Cubicle rails carry a withdrawable circuit breaker's truck on four wheels, and at each wheel a hook must reach under the rail so that the truck can't tip, which makes 6,000 a year. The truck's steel tray is 300 mm wide each side of its centre line, with its underside flat out to 294; the wheels stand from 303 to 325, and their flanges come down to 0.5 above the level of that underside, while the rail's flange also stays above it. Pushing the contacts home takes 800 N, 385 above the racking screw and on a 320 wheelbase, so each of the two rear hooks carries up to 800 × 385 / 320 / 2 = 480 N if the truck's weight is ignored; dust and occasional condensation are normal.

Since the rail and the wheel flanges both stay above the tray's underside, the hook needs no bend. A flat plate under the tray already lies at the right height, 0.5 below the flanges.

It is 65 × 46 × 4 in S235. The inner 23 mm lies under the tray, where it is welded, and the outer 42 reaches to 342 from the centre line, under the wheel's whole width and 17 beyond.

The worst place for the load is the tip, 48 from where the tray's flat underside ends: 480 × 48 / (46 × 4² / 6) = 188 MPa, against a yield of 235.

At 6,000 a year the plate is blanked from strip in one stroke, with its corners rounded to 4, and then tumbled. It is zinc plated together with the tray after welding.

The model, in CadQuery:

```python
"""Rail hook. It reaches under the cubicle's rail and keeps the truck from tipping.

x runs outward from the plate's middle, which lies 309.5 from the truck's centre line.
z = 0 is the plate's underside; the tray's underside lies on its top, at TRAY_BOTTOM.
"""

import cadquery as cq

TRAY_BOTTOM = 4
HOOK_L = 65
HOOK_W = 46

hook = (
    cq.Workplane("XY")
    .rect(HOOK_L, HOOK_W)
    .extrude(TRAY_BOTTOM)
    .edges("|Z")
    .fillet(4)
)

result = hook
```
